- Middle body of a small servo, between two covers; it carries motor, gears, angle sensor and board. 200,000 a year.
- Datum: case centre at the base, x along, z up, in mm. Covers meet it at z 8 (40.4×20.5; the cover's lip, 38.3×18.4, stands 0.9 up into it) and z 26.5 (the cover's rebate is 38.1×18.2, 1.1 deep); 1.7 screws pass at 35×15.1.
- Motor, x −9.1: can 17.1, face z 21.9, nose 4.6×1, M1.6 holes at y ±5, locating hole 1.6 at x −14.1, pinion 3.5 wide up to z 25.8.
- Steel pins, 1.5: x −0.7 from z 22.5; x −9.7 from z 27.1. Their gears rest at z 24.5 and 30.1. First wheel: radius 7.2, from z 24.1, with a recess 4 wide in which its seat stands. The second gear is a hat over its pin's seat, 7 wide inside, from z 25.75.
- Output, x 10.3: bush bore 6.08, z 28–31, 114 N sideways. Below z 22.5: sensor 12×6, pilot 5, shaft 3, peg 1.4 at x 15.2.
- Board face z 3.8, holes 1.3 at x 4, y ±6.5.
- Lead grommet, neck 6.8×3.8, in the +x end at z 9.7.

Motor, pins, output stub and sensor all hang on one deck, 1.3 mm thick, so one ABS moulding sets their centres. The tool pulls along z. The sensor's clip windows, the grommet notch and the pinion's room lean by 3° where the mould halves shut, which avoids slides.

The end pin stands almost in line with the motor's shaft, so a tower bridges the pinion and is cut open toward the first wheel. Both pin seats are 1.48 mm for a press fit.

The 114 N on the output bush would tip a bare stub. Four ribs slope from its boss to the corner posts and side walls.

A bulkhead and two ribs guide the motor can, a 4.62 mm hole centres its nose, and a 1.5 mm peg lets it seat one way round only. The sensor pushes in from below: crush ribs centre it, and two clips with sloping barbs wedge it against the deck. Two pegged pillars carry the board. The grommet's notch is 6.4 × 3.4 mm, smaller than its neck, so the rubber is squeezed.

The part in CadQuery (millimetres):

```python
"""Middle case."""

from math import radians, tan
import cadquery as cq

CASE_L = 40.4
CASE_W = 20.5
LOW_SEAM, HIGH_SEAM, SHAFT_TO_END = 8, 26.5, 9.9
WALL = 1.3
DRAFT, INNER_DRAFT = 0.5, 1
SHUT_OFF = 3  # lean of the openings where the mould's halves shut on each other
CORNER_R = 1.5
LIP_H, SKIRT, LIP_PLAY, RIM = 0.9, 1, 0.03, 2.05  # stepped lip that locates each cover and keeps dust out, on a rim this thick
LEAD_IN, ROOT_R, NOOK_R = 0.3, 0.4, 0.6  # chamfers, and inside radii at floors and in corners
FIT, SLIP, SNUG = 0.05, 0.1, 0.02  # play on the diameter: in bought units, between mouldings, and on steel pilots
CRUSH, CRUSH_R = 0.03, 0.4  # a crush rib of this radius stands so far into what it grips
REBATE_H = LIP_H + 2 * SLIP
SCREW_X, SCREW_Y = 35, 15.1
SCREW_CLEAR = 1.9
POST_R = 2.1
POST_WAIST = 18  # the two core pins of a screw hole meet here
STAGE_1 = (0.3, 9, 47, 20, 0.4)
STAGE_3 = (0.4, 10, 35, 25, 0.25)
STAGE_4 = (0.5, 11, 33, 25, 0.3)


def centres(stage):
    return stage[0] * (stage[1] + stage[2]) / 2


OUTPUT_X = CASE_L / 2 - SHAFT_TO_END
MIDDLE_X = OUTPUT_X - centres(STAGE_4)
END_X = MIDDLE_X - centres(STAGE_3)
MOTOR_X = MIDDLE_X - centres(STAGE_1)
DECK, GEAR_1_Z = 23.8, 24.1
DECK_UNDER = DECK - WALL
END_FLOAT = 0.2
RECESS_H = 0.4
PIN_D = 1.5
END_PIN_L = 10
MIDDLE_PIN_Z = 22.5
END_PIN_Z = 27.1
PIN_PRESS = 0.02
PIN_SEAT_D = PIN_D - PIN_PRESS
PIN_BOSS_R = 1.8
PIN_BOSS_TOP = GEAR_1_Z + RECESS_H
PIN_LEAD = 0.2
TOWER_R, TOWER_STEP, TOWER_NECK_R, TOWER_TOP = 3.2, 27.6, 2.1, 30.1
GEAR_ROOM = 0.2  # round the tips of a wheel
GATE_1_R = 3.3
GATE_1_DEPTH = 0.3
GATE_ROOM_W, GATE_ROOM_DRAFT = 2, 30
JOURNAL_D = 6
BUSH_H = 3
BUSH_PRESS = 0.03
UPPER_PLAY = 0.08
BUSH_BORE = JOURNAL_D + UPPER_PLAY
STUB_D = BUSH_BORE + BUSH_PRESS
DECK_BOSS_D, DECK_BOSS_TOP, STUB_BORE = 7.2, 28, 3.4
THRUST_Z = DECK_BOSS_TOP + BUSH_H  # the gear stands on the lower bush
RIB_L, RIB_T, RIB_H, RIB_SLOPE, RIB_ANGLES = 6.6, 1, 3.9, 15, (45, 120)
MOTOR_D = 17.1
MOTOR_Z = 21.9
NOSE_D = 4.6
NOSE_H = 1
MOTOR_SHAFT_L = 3.9
MOTOR_SCREW_PITCH = 10
MOTOR_SCREW_CLEAR = 1.8
MOTOR_PAD_W = 3.8
MOTOR_KEY_X, MOTOR_KEY_D, MOTOR_KEY_H = -5, 1.5, 1.2  # one peg in a hole of the front face: the motor seats one way round only
PINION_ROOM_D = 4.4
CRADLE_Z = 15
CRADLE_T = 1.2
CRADLE_W = 12
CRADLE_PLAY = 0.2
END_RIB_PITCH = 7
POT_D, POT_H, POT_BUSH_D, POT_BUSH_H = 12, 6, 5, 1.5
POT_PEG_X = 4.9
POT_PEG_D = 1.4
POT_RIBS = 6
CLIP_T, CLIP_BARB, CLIP_NOSE, CLIP_RAMP = 1.1, 0.5, 2, 1.2
CLIP_SLOPE, CLIP_PRELOAD = 15, 0.15  # each arm stays bent so far, and its sloping barb wedges the body against the deck
WINDOW_L, WINDOW_W = 3.6, 1.7
BOARD_Z = 3.8
PILLAR_X = 4
PILLAR_PITCH = 13
PILLAR_D = 2.6
PEG_D = 1.1
PEG_L = 1.9
NOTCH_W, NOTCH_H = 6.4, 3.4  # the notch is widest at its mouth


def at(x, z):
    """A level workplane centred on the case's long axis."""
    return cq.Workplane("XY", origin=(x, 0, z))


def cone(x, z, low_r, high_r, height):
    return cq.Solid.makeCone(low_r, high_r, height, cq.Vector(x, 0, z))


def lean(height, angle=DRAFT):
    """What the draft takes off a wall of that height."""
    return height * tan(radians(angle))


def case_size(z, inset=0):
    """Length and width of the case, which is drafted both ways from the lower seam."""
    back = inset + lean(abs(z - LOW_SEAM))
    return CASE_L - 2 * back, CASE_W - 2 * back


def room_outline(z, size, post, nook):
    """The inside of the case, between its four corner posts."""
    x, y = size[0] / 2, size[1] / 2
    a, b = SCREW_X / 2 - post, SCREW_Y / 2 - post
    corners = [
        (x, -b), (x, b), (a, b), (a, y), (-a, y), (-a, b),
        (-x, b), (-x, -b), (-a, -b), (-a, -y), (a, -y), (a, -b),
    ]
    outline = cq.Wire.makePolygon([cq.Vector(px, py, z) for px, py in corners], close=True)

    def in_nook(v):
        return abs(v.X) > x - 1e-4 or abs(v.Y) > y - 1e-4

    outline = outline.fillet2D(post, [v for v in outline.Vertices() if not in_nook(v)])
    return outline.fillet2D(nook, [v for v in outline.Vertices() if in_nook(v)])


def room(z, amount, wall=WALL, nook=NOOK_R, end_r=0):
    """The room drawn up or down from z, its walls leaning inward by the draft and its far end rounded by end_r."""
    length, width = case_size(z, wall)
    back = lean(abs(amount))
    mouth = room_outline(z, (length, width), POST_R, nook)
    floor = room_outline(z + amount, (length - 2 * back, width - 2 * back), POST_R + back, nook - back)
    body = cq.Workplane(obj=cq.Solid.makeLoft([mouth, floor], True))
    if end_r:
        body = body.faces(">Z" if amount > 0 else "<Z").edges().fillet(end_r)
    return body


def wheel_tip(stage):
    return stage[0] * (stage[2] / 2 + 1 - stage[4])


def dust_lip(z):
    """A spigot between the posts, with a lead-in; the room is cut out of it afterwards."""
    outline = room_outline(z, case_size(z, SKIRT + LIP_PLAY), POST_R + NOOK_R + LIP_PLAY, NOOK_R)
    lip = cq.Solid.extrudeLinear(outline, [], cq.Vector(0, 0, LIP_H))
    return cq.Workplane(obj=lip).faces(">Z").edges().chamfer(LEAD_IN / 2)


def clip_taper():
    """Each clip of the potentiometer and its window share their flanks, which close in away from the deck."""
    height = WALL + POT_H + CLIP_NOSE
    wide = WINDOW_L / 2
    narrow = wide - lean(height, SHUT_OFF)
    return (
        cq.Workplane("XZ", origin=(OUTPUT_X, 0, DECK))
        .polyline([(-wide, 0), (wide, 0), (narrow, -height), (-narrow, -height)])
        .close()
        .extrude(CASE_W / 2, both=True)
    )


def pot_clips():
    """Two arms with ramped noses that hold the potentiometer."""
    height = POT_H + CLIP_NOSE
    inner, outer = POT_D / 2 - CLIP_BARB, POT_D / 2 + CLIP_T
    return (
        cq.Workplane("YZ", origin=(OUTPUT_X, 0, DECK_UNDER))
        .polyline([
            (inner, 0),
            (outer, 0),
            (outer - lean(height), -height),
            (inner + lean(height) + CLIP_BARB + 2 * FIT, -height),
            (inner + lean(height - CLIP_RAMP), CLIP_RAMP - height),
        ])
        .close()
        .extrude(WINDOW_L, both=True)
        .mirror("XZ", union=True)
        .intersect(clip_taper())
    )


def clip_windows():
    """Openings in the deck through which the barbs of the potentiometer's clips are moulded."""
    depth, span = WALL + POT_H + CLIP_BARB, POT_D + 5 * FIT
    back = span / 2 - WINDOW_W
    window = (
        cq.Workplane("YZ", origin=(OUTPUT_X, 0, DECK))
        .polyline([
            (back, 0),
            (span / 2, 0),
            (span / 2 - lean(depth), -depth),
            (back + lean(depth, SHUT_OFF), -depth),
        ])
        .close()
        .extrude(WINDOW_L, both=True)
    )
    # The sloping faces of the barbs
    rise = lean(WINDOW_W, CLIP_SLOPE)
    barb = (
        cq.Workplane("YZ", origin=(OUTPUT_X, POT_D / 2 - CLIP_PRELOAD, DECK_UNDER - POT_H))
        .polyline([(-WINDOW_W, -rise), (WINDOW_W, rise), (WINDOW_W, -WINDOW_W), (-WINDOW_W, -WINDOW_W)])
        .close()
        .extrude(2 * WINDOW_L, both=True)
    )
    return window.cut(barb).mirror("XZ", union=True).intersect(clip_taper())


def motor_cradle():
    """A curved bulkhead and two ribs on the end wall, with a lead-in for the can."""
    radius = MOTOR_D / 2 + CRADLE_PLAY
    height = DECK_UNDER - CRADLE_Z
    bulkhead = (
        at(MOTOR_X, DECK_UNDER)
        .circle(radius + CRADLE_T)
        .extrude(-height, taper=INNER_DRAFT)
        .intersect(at(MOTOR_X + radius, DECK_UNDER).rect(radius, CRADLE_W).extrude(-height, taper=INNER_DRAFT))
    )
    end_ribs = (
        at(WALL / 2 - CASE_L / 2 + 2 * WALL, DECK_UNDER)
        .rarray(1, END_RIB_PITCH, 1, 2)
        .rect(4 * WALL, CRADLE_T)
        .extrude(-height, taper=INNER_DRAFT)
    )
    return (
        bulkhead.union(end_ribs)
        .cut(cq.Workplane(obj=cone(MOTOR_X, CRADLE_Z, radius + lean(height, INNER_DRAFT), radius, height)))
        .cut(cq.Workplane(obj=cone(MOTOR_X, CRADLE_Z, radius + 1.5 * LEAD_IN, radius, 3 * LEAD_IN)))
    )


def boss_ribs():
    """Four ribs that slope down from the lower bush's boss, two to the corner posts and two to the side walls."""
    ribs = cq.Workplane("XY")
    for angle in RIB_ANGLES:
        ribs = ribs.union(
            at(OUTPUT_X, DECK)
            .transformed(rotate=(0, 0, angle))
            .center(RIB_L, 0)
            .rect(RIB_L, RIB_T)
            .extrude(RIB_H, taper=DRAFT)
        )
    slope = cone(OUTPUT_X, DECK, RIB_L / 2 + RIB_H / tan(radians(RIB_SLOPE)), RIB_L / 2, RIB_H)
    return ribs.mirror("XZ", union=True).intersect(cq.Workplane(obj=slope))


def pinion_room():
    """The hollow for the motor's pinion, which opens the end pin's tower toward the first gear."""
    return at(MOTOR_X, MOTOR_Z).circle(PINION_ROOM_D / 2).extrude(MOTOR_SHAFT_L + LEAD_IN, taper=SHUT_OFF)


top, pilot_seat = HIGH_SEAM + LIP_H, POT_BUSH_H + LEAD_IN
case = (
    at(0, LOW_SEAM)
    .placeSketch(cq.Sketch().rect(*case_size(LOW_SEAM)).vertices().fillet(CORNER_R))
    .extrude(HIGH_SEAM - LOW_SEAM, taper=DRAFT)
)
# Dust lip above, rebate below, and the rooms on both sides of the deck
case = (
    case.union(dust_lip(HIGH_SEAM))
    .cut(room(top, DECK - top, RIM, nook=ROOT_R + FIT, end_r=ROOT_R))
    .cut(room(LOW_SEAM, DECK_UNDER - LOW_SEAM, end_r=ROOT_R))
    .cut(room(LOW_SEAM, REBATE_H, SKIRT))
)
# Notch for the grommet
case = case.cut(at(CASE_L / 2, LOW_SEAM).rect(4 * WALL, NOTCH_W).extrude(NOTCH_H, taper=SHUT_OFF))
case = case.union(motor_cradle())
# Motor seat, and the floor of the middle pin's seat
case = (
    case.union(at(MOTOR_X, DECK_UNDER).circle(NOSE_D / 2 + WALL).extrude(MOTOR_Z - DECK_UNDER))
    .union(
        at(MOTOR_X, DECK_UNDER)
        .slot2D(MOTOR_SCREW_PITCH + MOTOR_PAD_W, MOTOR_PAD_W, 90)
        .extrude(MOTOR_Z - DECK_UNDER)
    )
    .union(at(MIDDLE_X, DECK_UNDER).circle(PIN_D / 2 + WALL).extrude(MOTOR_Z - DECK_UNDER))
)
# Peg that clocks the motor
case = case.union(
    at(MOTOR_X + MOTOR_KEY_X, MOTOR_Z - MOTOR_KEY_H)
    .circle(MOTOR_KEY_D / 2)
    .extrude(DECK_UNDER - MOTOR_Z + MOTOR_KEY_H)
    .faces("<Z")
    .edges()
    .chamfer(LEAD_IN)
)
# Pillars that carry the board, webbed to the side walls; their pegs enter it before the potentiometer's legs and the motor's tags do
case = (
    case.union(
        at(PILLAR_X, DECK_UNDER)
        .rarray(1, PILLAR_PITCH, 1, 2)
        .circle(PILLAR_D / 2)
        .extrude(BOARD_Z - DECK_UNDER, taper=DRAFT)
    )
    .union(
        at(PILLAR_X, DECK_UNDER)
        .rarray(1, PILLAR_PITCH + PILLAR_D, 1, 2)
        .rect(CRADLE_T, PILLAR_D)
        .extrude(LOW_SEAM + 2 * LIP_H - DECK_UNDER, taper=DRAFT)
    )
    .union(
        at(PILLAR_X, BOARD_Z)
        .rarray(1, PILLAR_PITCH, 1, 2)
        .circle(PEG_D / 2)
        .extrude(-PEG_L)
        .faces("<Z")
        .edges()
        .chamfer(LEAD_IN)
    )
)
# Clips for the potentiometer
case = case.union(pot_clips()).cut(clip_windows())
# Tower for the end pin, cut back for the first gear, and that gear's thrust seat
gear_r, tower_h = wheel_tip(STAGE_1) + GEAR_ROOM, TOWER_TOP - DECK
tower = (
    at(END_X, DECK)
    .circle(TOWER_R)
    .extrude(TOWER_STEP - DECK, taper=INNER_DRAFT)
    .union(at(END_X, DECK).circle(TOWER_NECK_R).extrude(tower_h, taper=INNER_DRAFT))
    .cut(cq.Workplane(obj=cone(MIDDLE_X, DECK, gear_r, gear_r + lean(tower_h, INNER_DRAFT), tower_h)))
)
case = case.union(tower).union(at(MIDDLE_X, DECK).circle(PIN_BOSS_R).extrude(PIN_BOSS_TOP - DECK))
# Groove in which the vestige of the first gear's gate runs
gate_in, gate_out = GATE_1_R - GATE_ROOM_W / 2, GATE_1_R + GATE_ROOM_W / 2
gate_lean = lean(GATE_1_DEPTH, GATE_ROOM_DRAFT)
case = case.cut(
    cq.Workplane("XZ", origin=(MIDDLE_X, 0, DECK))
    .polyline([
        (gate_in, 0),
        (gate_out, 0),
        (gate_out - gate_lean, -GATE_1_DEPTH),
        (gate_in + gate_lean, -GATE_1_DEPTH),
    ])
    .close()
    .revolve(360, (0, 0, 0), (0, 1, 0))
)
# Ribbed boss with the stub for the lower bush
case = (
    case.union(at(OUTPUT_X, DECK).circle(DECK_BOSS_D / 2).extrude(DECK_BOSS_TOP - DECK, taper=INNER_DRAFT))
    .union(boss_ribs())
    .union(
        at(OUTPUT_X, DECK_BOSS_TOP)
        .circle(STUB_D / 2)
        .extrude(BUSH_H - END_FLOAT)
        .faces(">Z")
        .edges()
        .chamfer(LEAD_IN)
    )
)
# Seats of the potentiometer, the motor and the two pins
pilot_r, nose_r, pin_r = (POT_BUSH_D + SLIP) / 2, (NOSE_D + SNUG) / 2, PIN_SEAT_D / 2
bore_h = THRUST_Z - DECK_UNDER
case = (
    case.cut(at(OUTPUT_X, DECK_UNDER).circle(pilot_r).extrude(pilot_seat))
    .cut(cq.Workplane(obj=cone(OUTPUT_X, DECK_UNDER, STUB_BORE / 2 + lean(bore_h), STUB_BORE / 2, bore_h)))
    .cut(at(OUTPUT_X + POT_PEG_X, DECK_UNDER).circle((POT_PEG_D + SLIP) / 2).extrude(WALL))
    .cut(pinion_room())
    .cut(at(MOTOR_X, MOTOR_Z).circle(nose_r).extrude(NOSE_H + END_FLOAT))
    .cut(
        at(MOTOR_X, MOTOR_Z)
        .rarray(1, MOTOR_SCREW_PITCH, 1, 2)
        .circle(MOTOR_SCREW_CLEAR / 2)
        .extrude(DECK - MOTOR_Z)
    )
    .cut(at(MIDDLE_X, MIDDLE_PIN_Z).circle(pin_r).extrude(END_PIN_L))
    .cut(at(END_X, END_PIN_Z).circle(pin_r).extrude(END_PIN_L))
)
# Lead-ins of these seats
for x, z, r in (MOTOR_X, MOTOR_Z, nose_r), (OUTPUT_X, DECK_UNDER, pilot_r):
    case = case.cut(cq.Workplane(obj=cone(x, z, r + LEAD_IN, r, LEAD_IN)))
for x, z in (MIDDLE_X, PIN_BOSS_TOP), (END_X, TOWER_TOP):
    case = case.cut(cq.Workplane(obj=cone(x, z - PIN_LEAD, pin_r, pin_r + PIN_LEAD, PIN_LEAD)))
# Crush ribs round the potentiometer's pilot and on both sides of its peg
case = case.union(
    at(OUTPUT_X, DECK_UNDER + pilot_seat)
    .polarArray(POT_BUSH_D / 2 - CRUSH + CRUSH_R, 180 / POT_RIBS, 360, POT_RIBS)
    .circle(CRUSH_R)
    .extrude(LEAD_IN - pilot_seat)
).union(
    at(OUTPUT_X + POT_PEG_X, DECK_UNDER)
    .rarray(1, POT_PEG_D + 2 * (CRUSH_R - CRUSH), 1, 2)
    .circle(CRUSH_R)
    .extrude(WALL)
)
# Screw holes
for end in LOW_SEAM, HIGH_SEAM:
    case = case.cut(
        at(0, end)
        .rarray(SCREW_X, SCREW_Y, 2, 2)
        .circle(SCREW_CLEAR / 2 + lean(abs(end - POST_WAIST)))
        .extrude(POST_WAIST - end, taper=DRAFT)
    )

result = case
```
